An inspection ROV needs a front fairing that carries its camera and two lamps. 40 a year, without moulds. Sizes in mm: x from the centre line, y aft, z up from the ground.

- Side plates, 10 thick, have inner faces at x = ±80. Each has an upright slot, 30.5 x 6.5, at y 110, z 132, and holes for M4 screws from outside at y 110, z 102 and 162.
- Three round pods, 34 across, go in from the front; the camera's has a 37 ring ahead of y 23. Camera at x 0, z 133, rear face at y 72. Lamps at x ±55, z 66, rear faces at y 69, fronts at y 16.
- Each rear face has a 16 wide cable fitting and M2.5 threads 11.8 to either side.
- An oval camera plate, 38.5 x 53.2, has its back at y 25 and M2 screws at x ±9.5, z 133 ±20.5, which go into inserts 3 across and 4 long.
- A deck cover starts at y 116.
- Load: 300 N aft on the front, at z 98. Flooded, fresh and salt water.

Three deep sockets in a faceted shell would need a costly mould, so the nose is sintered in PA12. The section is wide at the foot for the lamps and narrow above for the camera. The wall is 3 mm, but 2.6 to 2.7 mm where the upper sides and the roof slant, and down to 2.3 mm at the front of the sides of the scoop under the camera, and the back is open, so powder, water and leads get out.

Each pod slides into a 34.6 mm bore with 5.2 mm of wall round it and a lead-in at its mouth. A 3 mm end wall takes the two M2.5 screws from behind. The camera plate rests on a ledge at y 25, inside an oval opening of 47 x 54 mm.

The collision load should not hang on screws. A 30 x 6 mm tenon on each side passes through its plate: 300 N / (2 x 172 mm²) = 0.9 MPa in shear. Twist counts for more, as the load acts 34 mm below the tenons' middle: 300 N x 34 mm / 2 = 5100 N·mm on each, and 5100 / (0.29 x 30 x 6²) = 16 MPa. Bending adds 150 N x 5.8 mm / 165 mm³ = 5 MPa. Together they equal about 29 MPa of tension; sintered PA12 bears about 45, so the tenons hold even without the screws. Solid blocks behind the tenons hold the M4 inserts. The shell ends at y 115.4, which leaves 0.6 mm to the cover for air to escape.

CAD program (FreeCAD, mm):

```python
"""Nose. A printed shell, open to the stern, with a socket for each pod."""

import math

import FreeCAD as App
import Part
from FreeCAD import Vector

SIDES = (1, -1)  # port, starboard
CLEAR = {2.5: 2.9, 3: 3.4, 4: 4.5, 5: 5.5}  # ISO 273 clearance holes
PLATE_T = 10
INNER_W = 160
INNER = INNER_W / 2
TENON_Z, TENON_H, TENON_T, TENON_SCREW_Z = 132, 30, 6, (102, 162)
NOSE_SCREW_Y = 110
NOSE_FLOOR, NOSE_HALF, NOSE_WALL, NOSE_BACK, NOSE_EDGE_R = 42, 79.8, 3, 115.4, 4  # the gap behind it lets its air out
NOSE_ROWS = [(16, 28, 83, 30, 90, 37, 113, 171), (80, 24, 47, 34, 86, 72, 100, 239), (95, 22, 43, 36, 82, 78.5, 102, 239), (NOSE_BACK, 22, 42.5, 36, 82, 79.4, 102, 239)]
NOSE_RADII = (-10, 14, 16, 12, -18, 13)  # hollow corners are negative
CAMERA_Z, CAMERA_Y, CAMERA_OPENING = 133, 20, (47, 54)
CAMERA_PLATE_T = 2
CAMERA_PLATE_Y = 23
CAMERA_SCREWS = (19, 41)
LAMP_X, LAMP_Z, LAMP_Y, LAMP_RECESS_D, LAMP_RECESS_L = 55, 66, 17, 39, 7
BEZEL_D = 34
POD_END = 52
POD_SCREW_X = 11.8


def rounded(corners, y):
    """A closed wire at y through (x, z, radius) corners."""
    points = [Vector(c[0], y, c[1]) for c in corners]
    arcs = []
    for i, p in enumerate(points):
        r = corners[i][2]
        u = (points[i - 1] - p).normalize()
        v = (points[(i + 1) % len(points)] - p).normalize()
        half_angle = u.getAngle(v) / 2
        t = r / math.tan(half_angle)
        middle = p + (u + v).normalize() * (r / math.sin(half_angle) - r)
        arcs.append((p + u * t, middle, p + v * t))
    edges = []
    for i, arc in enumerate(arcs):
        edges.append(Part.Arc(*arc).toShape())
        edges.append(Part.LineSegment(arc[2], arcs[(i + 1) % len(arcs)][0]).toShape())
    return Part.Wire(edges)


def both_sides(half):
    """A symmetric outline from its +x half."""
    return [*half, *[(-c[0], *c[1:]) for c in reversed(half) if c[0]]]


def rod(at, along, d, length):
    """A round bar or bore from a point along a direction."""
    return Part.makeCylinder(d / 2, length, Vector(*at), Vector(*along))


def camera_oval(y, grow, length):
    """The camera opening, grown all round, as a bar from y towards the stern."""
    center = Vector(0, y, CAMERA_Z)
    ellipse = Part.Ellipse(center + Vector(0, 0, CAMERA_OPENING[1] / 2 + grow), center + Vector(CAMERA_OPENING[0] / 2 + grow, 0, 0), center)
    return Part.Face(Part.Wire([ellipse.toShape()])).extrude(Vector(0, length, 0))


def nose_section(y, scoop_half, scoop_top, scoop_foot, shoulder, neck, neck_foot, crown, inset):
    half = [(scoop_half + inset * 0.7, scoop_top + inset * 1.15), (scoop_foot + inset * 0.7, NOSE_FLOOR + inset), (NOSE_HALF - inset, NOSE_FLOOR + inset),
            (NOSE_HALF - inset, shoulder - inset * 0.6), (neck - inset, neck_foot - inset * 0.6), (neck - inset, crown - inset * 1.3)]
    return rounded(both_sides([(*c, abs(r - inset)) for c, r in zip(half, NOSE_RADII)]), y)


PODS = [(0, CAMERA_Y, CAMERA_Z), *[(side * LAMP_X, LAMP_Y, LAMP_Z) for side in SIDES]]
CAMERA_HOLES = [(a * CAMERA_SCREWS[0] / 2, b * CAMERA_SCREWS[1] / 2) for a in SIDES for b in SIDES]

front = NOSE_ROWS[0][0]
ledge = CAMERA_PLATE_Y + CAMERA_PLATE_T
first, second, third, last = NOSE_ROWS
share = NOSE_WALL / (second[0] - first[0])
inner_rows = [tuple(a + (b - a) * share for a, b in zip(first, second)), second, third, (NOSE_BACK + 1, *last[1:])]
room = Part.makeLoft([nose_section(*row, NOSE_WALL) for row in inner_rows], True, True)
for x, y, z in PODS:
    room = room.cut(rod((x, front, z), (0, 1, 0), BEZEL_D + 11, y + POD_END + NOSE_WALL - front))
room = room.cut(camera_oval(front, NOSE_WALL, ledge + 7 - front))
for side in SIDES:
    room = room.cut(Part.makeBox(26, 16, 76, Vector(side * INNER - 13, NOSE_SCREW_Y + 1 - 8, TENON_Z - 38)))

nose = Part.makeLoft([nose_section(*row, 0) for row in NOSE_ROWS], True, True)
front_face = min(nose.Faces, key=lambda f: f.CenterOfMass.y)
nose = nose.makeFillet(NOSE_EDGE_R, front_face.Edges)
nose = nose.cut(room)
nose = nose.cut(camera_oval(0, 0, ledge))
for x, z in CAMERA_HOLES:
    nose = nose.cut(rod((x, ledge, CAMERA_Z + z), (0, 1, 0), 3, 5))
for x, y, z in PODS:
    nose = nose.cut(rod((x, 0, z), (0, 1, 0), BEZEL_D + 0.6, y + POD_END))
    mouth = Vector(x, (front + LAMP_RECESS_L if x else ledge) + 1, z)
    nose = nose.cut(Part.makeCone(BEZEL_D / 2 + 0.3, BEZEL_D / 2 + 1.3, 1, mouth, Vector(0, -1, 0)))  # lead-in
    nose = nose.cut(rod((x, y + POD_END, z), (0, 1, 0), 17.5, NOSE_WALL))
    for side in SIDES:
        nose = nose.cut(rod((x + side * POD_SCREW_X, y + POD_END, z), (0, 1, 0), CLEAR[2.5], NOSE_WALL))
for side in SIDES:
    nose = nose.cut(rod((side * LAMP_X, front + LAMP_RECESS_L, LAMP_Z), (0, -1, 0), LAMP_RECESS_D, LAMP_RECESS_L + 1))
    root = Vector(side * (INNER - 6), NOSE_SCREW_Y, TENON_Z)
    r, h = TENON_T / 2, TENON_H / 2
    a, b = root + Vector(0, r, r - h), root + Vector(0, r, h - r)
    c, d = root + Vector(0, -r, h - r), root + Vector(0, -r, r - h)
    slot = Part.Wire([
        Part.LineSegment(a, b).toShape(),
        Part.Arc(b, root + Vector(0, 0, h), c).toShape(),
        Part.LineSegment(c, d).toShape(),
        Part.Arc(d, root + Vector(0, 0, -h), a).toShape(),
    ])
    nose = nose.fuse(Part.Face(slot).extrude(Vector(side * (PLATE_T + 5.7), 0, 0)))
    for z in TENON_SCREW_Z:
        nose = nose.fuse(rod((side * (INNER - 6), NOSE_SCREW_Y, z), (side, 0, 0), 10, 6))
        nose = nose.cut(rod((side * INNER, NOSE_SCREW_Y, z), (-side, 0, 0), 5, 14))

result = nose.removeSplitter()
Part.show(result)
```
